Please design the gripping pad for the jaws of a sprue gripper. Two jaws close on a plastic sprue 3 to 8 mm thick, at up to 120 °C, and the pads must hold it by friction while it is pulled from the mould. Each presses with about 32 N in normal use and up to 100 N at the jaw's root.

The pad lies on a flat aluminium jaw, 7.8 mm wide, with 53 mm of length free. The two pads meet 2.8 mm off their jaws. Measured from the tip end of the pad, the jaw has three 2.5 mm holes at 4.9, 23.1 and 41.4 mm. They lean 9° towards the tip and are 2.8, 5.7 and 8.6 mm long; the last 1.5 mm of each widens to a 3.4 mm pocket in the jaw's back. The customer must be able to change pads without glue. Quantity: 3,000 a year.

Silicone stands the hot sprue and grips plastic well. It is moulded, since teeth and fastenings then come in one piece.

The 2.8 mm up to the opposite pad is split into a 2.1 mm base and 0.7 mm teeth. There are 32 teeth at a pitch of 1.58 mm, so even a thin sprue lying across the jaw meets one or two. Their crests have a 0.5 mm radius, which is less likely to tear than a sharp edge.

Three studs follow the holes' 9° lean. Each has a 2.5 mm neck that fills its hole and a conical head, 3.1 mm at its base, that opens out in the pocket and cannot slip back. To get it there, the stud is moulded with a 1.8 mm tail, 16 mm long. Behind the longest hole 7.4 mm of it can be gripped to pull the head through. The tail is then cut to a 0.4 mm stub.

CAD program (CadQuery, mm):

```python
"""Pad. The pad as fitted; with tail = 16, as it leaves the mould.

The origin is the middle of the pad's back: teeth towards -x, studs towards +x, the tip end at z = -26.5.
JAW_X, TIP_Z, WAIST and PAD_Z are measured from the pivot of the finger, the arm that forms the jaw.
"""

import math
import cadquery as cq

EDGE = 0.3  # edge break
FORK_W = 8
FINGER_T = FORK_W - 0.2
JAW_X = -7.2  # the face that carries the pad
TIP_Z = -64.5
TIP_W = 2.1
WAIST = (3.9, -8.3, 15)  # a corner of the finger's back: x, z, radius
PAD_L = 53
PAD_T = 2.1
PAD_Z = TIP_Z + PAD_L / 2
PAD_R = 0.4
TEETH = 32
TOOTH_PITCH = 49 / (TEETH - 1)
TOOTH_H = 0.7
TOOTH_R = 0.5
TOOTH_ROOT = 1.3
TOOTH_W = 6.5
STUDS = 3
STUD_START = 4.5  # along the back, from the tip
STUD_PITCH = 18
STUD_D = 2.5  # neck and hole
STUD_HEAD_D = 3.1
STUD_HEAD_L = 1.5  # also the depth of its pocket
STUD_TAIL_D = 1.8
STUD_STUB = 0.4
BACK_SLOPE = math.degrees(math.atan2(WAIST[0] - JAW_X - TIP_W, WAIST[1] - TIP_Z))  # of the finger's back against its jaw
BACK = cq.Location((JAW_X + TIP_W, 0, TIP_Z), (0, 1, 0), BACK_SLOPE)  # x points out of the finger's back, z runs up it from the tip
STUD_PLACES = [BACK * cq.Location((0, 0, STUD_START + k * STUD_PITCH), (0, 1, 0), 90) for k in range(STUDS)]  # on the back, z outward
STUD_DEPTHS = [(place.toTuple()[0][0] - JAW_X) / math.cos(math.radians(BACK_SLOPE)) for place in STUD_PLACES]  # from the back to the jaw


def tooth():
    """One tooth: two flanks that run into a round crest."""
    rise = TOOTH_H - TOOTH_R
    slope = math.atan2(TOOTH_ROOT / 2, -rise) - math.acos(TOOTH_R / math.hypot(TOOTH_ROOT / 2, rise))
    x, z = -PAD_T - rise - TOOTH_R * math.cos(slope), TOOTH_R * math.sin(slope)
    return (
        cq.Workplane("XZ", origin=(0, TOOTH_W / 2, 0))
        .moveTo(x, z)
        .lineTo(-PAD_T, TOOTH_ROOT / 2)
        .lineTo(-PAD_T, -TOOTH_ROOT / 2)
        .lineTo(x, -z)
        .threePointArc((-PAD_T - TOOTH_H, 0), (x, z))
        .close()
        .extrude(TOOTH_W)
    )


tail = STUD_STUB

pad = (
    cq.Workplane("YZ")
    .rect(FINGER_T, PAD_L)
    .extrude(-PAD_T)
    .edges("|X")
    .fillet(PAD_R)
    .faces("<X")
    .edges()
    .fillet(EDGE)
)

# Round-topped teeth across the face
one_tooth = tooth().val()
teeth = (
    cq.Workplane("XY")
    .pushPoints([(0, 0, (k - (TEETH - 1) / 2) * TOOTH_PITCH) for k in range(TEETH)])
    .eachpoint(lambda loc: one_tooth.moved(loc))
)
pad = pad.union(teeth)

# Studs: neck, conical head and pull tail
for place, depth in zip(STUD_PLACES, STUD_DEPTHS):
    stud = (
        cq.Workplane("XZ")
        .polyline(
            [
                (0, tail),
                (STUD_TAIL_D / 2, tail),
                (STUD_TAIL_D / 2, 0),
                (STUD_HEAD_D / 2, -STUD_HEAD_L),
                (STUD_D / 2, -STUD_HEAD_L),
                (STUD_D / 2, -depth - PAD_T / 2),
                (0, -depth - PAD_T / 2),
            ]
        )
        .close()
        .revolve(360, (0, 0, 0), (0, 1, 0))
    )
    pad = pad.union(cq.Workplane(obj=stud.val().moved(cq.Location((-JAW_X, 0, -PAD_Z)) * place)))

result = pad
```
